A bare platinum wire, 0.25 mm thick, is the cathode of a small buffer bath. It needs a carrier that spans the bath. Lengths are from mid-span, sideways sizes from the bath's centreline.

- End walls: clear acrylic, 104 mm apart; the carrier is bonded between them, its underside 6 mm above the bath's floor.
- Two rows of gel reservoirs stand beside it, cups 8 mm across, centred at ±17.25 mm. The outermost are at ±40.25 along the bath. Forceps need 3 mm beside each cup.
- The wire must run straight along the centreline, past every cup, under liquid that is 9.7 mm deep at the least.
- It gives off hydrogen, which must not blanket it.
- The wire arrives from above at one end; the other end must be fastened.
- A careless finger may press with 10 N.
- Dilute alkali. 300 a year.

Gas is what decides the wire's place. A flat underside collects bubbles, so the wire hangs 3 mm below the bar, about half-way to the floor and well under the surface.

To hang it there, the bar has a 1.6 mm hole on its centreline at 49 mm each way. The wire goes down one, runs free past the last cups, whose centres are 8.75 mm short of the holes, and comes up the other, where its tail is bent over and cemented.

The bar is 12 x 6 mm, milled from cast acrylic, which cements to the end walls and stands the alkali. Its width leaves 17.25 - 4 - 6 = 7.25 mm beside each cup for the forceps. A finger at mid-span gives 10 x 104/4 / (12 x 6²/6) = 3.6 MPa, which is harmless. Annealing after drilling guards the holes and ends against crazing when they meet cement.

CAD program (build123d, mm):

```python
"""Upper bar."""

from build123d import *

SHEET = 6
SPAN = 104
BAR_W = 12
LEAD_HOLE = 1.6
BAR_HOLE_Y = 49
ON_BASE = (Align.CENTER, Align.CENTER, Align.MIN)


def make_lower_bar():
    with BuildPart() as bar:
        Box(BAR_W, SPAN, SHEET, align=ON_BASE)
    return bar.part


with BuildPart() as bar:
    add(make_lower_bar())
    with GridLocations(0, 2 * BAR_HOLE_Y, 1, 2):
        Hole(LEAD_HOLE / 2)

result = bar.part
```
